- Bobbin for one coil of a 400 V servo motor. It is wound alone on a spindle, then pushed inward onto a stator tooth.
- Datum: motor axis, and the middle of the 126 mm stack.
- Tooth: 10.4 wide, from radius 42, where its shoe begins, to 58.48. A yoke closes the outside at 58.5.
- Twelve teeth, 30° apart, so neighbours share each slot.
- Coil: 42 turns of 1.32 mm wire in ordered layers, at most 6.3 mm thick. The slot narrows inward, so the coil thins to 4.2 mm at its end nearest the bore.
- Wire must stay 3 mm from bare iron, along any surface.
- A ring board, 1.6 thick, lies 14 mm beyond one end of the stack and needs support at radius 59.5, where it has 2.2 mm holes.
- About 135 °C, then soaked in resin.
- 3,600 a year.

A split former would leave a joint as a path from wire to iron, so this one is a single moulding. PPS-GF40 stands the heat and fills thin walls.

The tube is 12.6 wide outside, with walls of about 1 mm beside the tooth and 2 mm over the stack's ends. Its room widens by 0.6° per side toward the bore, which frees the mould's slide and leads the tooth in.

The cheeks are 14 mm apart, room for ten wires side by side. The inner cheek is 21.8 wide and stands 8.5 past the stack. The outer is 30.4 wide and stands 12 past it, which leaves about 0.3 to its neighbour. Both reach beyond the wire, so the way round them to iron stays over 3 mm.

A 3.6 mm post on the outer cheek carries the board at 14 mm, and its 2 mm peg passes through the hole. The post starts 0.4 clear of the stack.

CAD program (FreeCAD, mm):

```python
"""Coil former. A one-piece bobbin, so that no joint lies between the wire and the iron."""

import math

import FreeCAD as App
import Part
from FreeCAD import Vector

STACK_L = 126
TOOTH_W = 10.4
TOOTH_R = 42
YOKE_R = 58.5
CROWN_W, CROWN_H, CROWN_R, CHEEK_R, FORMER_PLAY, STACK_PLAY, FORMER_DRAFT = 12.6, 2.2, 2, 4, 0.05, 0.2, 0.6
INNER_CHEEK, OUTER_CHEEK = (1.1, 21.8, 8.5), (1.25, 30.4, 12)  # thickness, width, height over the stack; the wire stays 3 or more from bare iron
COIL_R = (TOOTH_R + FORMER_PLAY + INNER_CHEEK[0], YOKE_R - FORMER_PLAY - OUTER_CHEEK[0])
POST_R, POST_D, POST_H, PEG_D = 59.5, 3.6, 14, 2
BOARD_T = 1.6


def former_hole():
    """The room for the tooth; it widens toward the bore, where the tooth enters."""
    sections = []
    for x in (YOKE_R, TOOTH_R):
        grow = (YOKE_R - x) * math.tan(math.radians(FORMER_DRAFT))
        y = TOOTH_W / 2 + FORMER_PLAY + grow
        z = STACK_L / 2 + STACK_PLAY + grow
        sections.append(Part.makePolygon([Vector(x, -y, -z), Vector(x, y, -z), Vector(x, y, z), Vector(x, -y, z), Vector(x, -y, -z)]))
    return Part.makeLoft(sections, True, True)


def former_outside():
    """The tube, two cheeks and a post for the board, drafted both ways from the middle of the tooth."""
    inner, outer = COIL_R
    tube = (outer - inner + 1, CROWN_W, CROWN_H)
    parts = []
    for middle, (along, across, height), corner in (((inner + outer) / 2, tube, CROWN_R), (inner - INNER_CHEEK[0] / 2, INNER_CHEEK, CHEEK_R), (outer + OUTER_CHEEK[0] / 2, OUTER_CHEEK, CHEEK_R)):
        sections = []
        for y in (-across / 2, 0, across / 2):
            inset = abs(y) * math.tan(math.radians(FORMER_DRAFT))
            x1, x2 = middle - along / 2 + inset, middle + along / 2 - inset
            z = STACK_L / 2 + height - inset
            sections.append(Part.makePolygon([Vector(x1, y, -z), Vector(x2, y, -z), Vector(x2, y, z), Vector(x1, y, z), Vector(x1, y, -z)]))
        plate = Part.makeLoft(sections, True, True)
        # the short edges at both ends of the two flat sides
        edges = [e for e in plate.Edges if abs(e.CenterOfMass.y) > across / 2 - 0.01 and abs(e.CenterOfMass.z) > 1]
        parts.append(plate.makeFillet(corner, edges))
    foot = Vector(POST_R, 0, STACK_L / 2 + 2 * STACK_PLAY)
    parts.append(Part.makeCylinder(POST_D / 2, POST_H - 2 * STACK_PLAY, foot))
    parts.append(Part.makeCylinder(PEG_D / 2, POST_H + BOARD_T, foot))
    return parts[0].multiFuse(parts[1:]).removeSplitter()


former = former_outside().cut(former_hole())

result = former.removeSplitter()
Part.show(result)
```
